Design the adjustable rod in the push link of a spacecraft's launch lock. It joins two end pieces whose faces stand 30 mm apart on one axis. One has an M10 × 1.5 thread and the other M10 × 1.25, both right-handed and 17 mm deep; 13 mm of engagement is enough in each. A lock nut 5 mm high goes on at the fine end. The link is lengthened until it pushes with 8 kN, and its length must be set to about 0.02 mm while both end pieces stay on their pins, with hand tools that fit between them. After that it sees only the push, dry, through launch. We build 72 a year.

Two threads of the same hand but different pitch make a fine adjuster: a full turn changes the length by 1.5 − 1.25 = 0.25 mm, so 0.02 mm is about 30 degrees of turn, easy by hand.

The rod is 10 mm bright 304 bar, 56 long: the 30 mm gap and 13 in each end. Each thread is cut 22 long on the lathe. That leaves 9 outside the end piece, enough for the 5 mm nut and some travel. The 12 mm between the threads stays plain, and a 3 mm cross hole there takes a tommy bar from either side.

That hole is the weakest section: about 49 mm² are left, so 8 kN gives 163 MPa, under the 205 MPa at which even soft 304 yields. The 0.8 chamfers start the threads.

The model, in FreeCAD:

```python
"""Lock link."""

import FreeCAD as App
import Part
from FreeCAD import Vector

LINK_L = 150
CRANK_EYE = 32
JAW_EYE = 88
LINK_D = 10
LINK_ENGAGED = 13
LINK_ROD = LINK_L - CRANK_EYE - JAW_EYE + 2 * LINK_ENGAGED


def section(*points):
    """Half a round piece's section, as radius and height."""
    corners = [Vector(x, 0, z) for x, z in points]
    return Part.Face(Part.makePolygon(corners + corners[:1]))


def make_lock_link():
    """A coarse thread at one end and a fine one at the other. It is set by a tommy bar while the lock is open, and locked by its nut."""
    r = LINK_D / 2
    profile = section((0, 0), (r - 0.8, 0), (r, 0.8), (r, LINK_ROD - 0.8), (r - 0.8, LINK_ROD), (0, LINK_ROD))
    link = profile.revolve(Vector(0, 0, 0), Vector(0, 0, 1), 360)
    bore = Part.makeCylinder(3 / 2, LINK_D + 2, Vector(0, -r - 1, LINK_ROD / 2), Vector(0, 1, 0))
    return link.cut(bore)


result = make_lock_link()
Part.show(result)
```
